A sorting bin has a turning tray on its centre line, and this member carries it from one side post to the other, over the slot between the waste containers. Take the centre of its top face as datum: the posts' inner faces are at x = ±286.7 mm, a plate reaching 49 mm to each side lies on top, 15 mm square arms join at the middle of the front and rear, the container tops pass 20 mm below, a servo lead in a 5 mm sleeve comes down the centre and turns into the rear arm, and a 2.5 mm switch lead crosses from rear to front at x = ±279. With the weight of the tray and its drives, a leaning person puts 200 N and 24 N m on the middle, a landing item briefly 425 N and 61 N m, drink drips on it, and 150 are made yearly.

With 20 mm between top face and containers, a 15 mm square tube fits and leaves 5 mm for them to slide under. It is 304 with a 1.5 mm wall, sawn square to 573.4 mm so that it butts on both posts.

The worst section outside the top plate is 49 mm from the middle. Each post carries at most 100 + 24,000 / 573 = 142 N, so the bending is 142 × 238 = 34 N m. Over a section modulus of 310 mm³ that is 109 MPa, about half the yield, even if the arms carry nothing. On the same terms a landing item would bring 245 MPa, over the yield of 210. The welded ends and the arms lower that, but a drop must be tested.

The servo lead enters by an 11 mm hole in the top and leaves by another in the rear wall; these leave room for its sleeve to bend, and for a rubber bush in the top. A 5 mm hole below them drains what gets in. The switch leads cross through 9 mm holes near the ends, with room for rubber bushes.

The model, in build123d:

```python
"""Cross beam. Runs from side post to side post, along its z; its y is up and its x points to the rear. The origin is the tube's centre, 7.5 below the brief's datum, whose x is z here."""

import math
from build123d import *

DRILL_POINT = 118
POST_D = 10
PAD, PAD_OUT = (20, 40, 2), 298.7  # pads on the posts' outer faces; they set where the posts stand
POST_OUT = PAD_OUT - PAD[2]
POST_IN = POST_OUT - POST_D
ARM, ARM_WALL, ARM_CORNER = 15, 1.5, 2
DRAIN_HOLE = 5
PLUG_HOLE = 11  # room for the servo lead's sleeve to bend
LEAD_HOLE, BEAM_HOLE_X = 9, 279
DOWN = (Align.CENTER, Align.CENTER, Align.MAX)


def facing(at, way):
    """A place whose z axis points that way."""
    return Plane(origin=at, z_dir=way).location


def drill(places, diameter, depth, point=False):
    """A hole down from each place, with the drill's point if it is blind."""
    with Locations(*places):
        Cylinder(diameter / 2, depth, align=DOWN, mode=Mode.SUBTRACT)
        if point:
            with Locations((0, 0, -depth)):
                Cone(0, diameter / 2, diameter / 2 / math.tan(math.radians(DRILL_POINT / 2)), align=DOWN, mode=Mode.SUBTRACT)


def tube_section(width, depth, wall, corner):
    with BuildSketch() as sketch:
        RectangleRounded(width, depth, corner)
        RectangleRounded(width - 2 * wall, depth - 2 * wall, corner - wall, mode=Mode.SUBTRACT)
    return sketch.sketch


with BuildPart() as part:
    extrude(tube_section(ARM, ARM, ARM_WALL, ARM_CORNER), POST_IN, both=True)
    drill([facing((0, ARM / 2, 0), (0, 1, 0)), facing((ARM / 2, 0, 0), (1, 0, 0))], PLUG_HOLE, ARM / 3)  # the servo lead's way from above into the rear arm
    drill([facing((0, -ARM / 2, 0), (0, -1, 0))], DRAIN_HOLE, ARM / 3)
    drill([facing((ARM / 2, 0, side * BEAM_HOLE_X), (1, 0, 0)) for side in (-1, 1)], LEAD_HOLE, ARM)

result = part.part
```
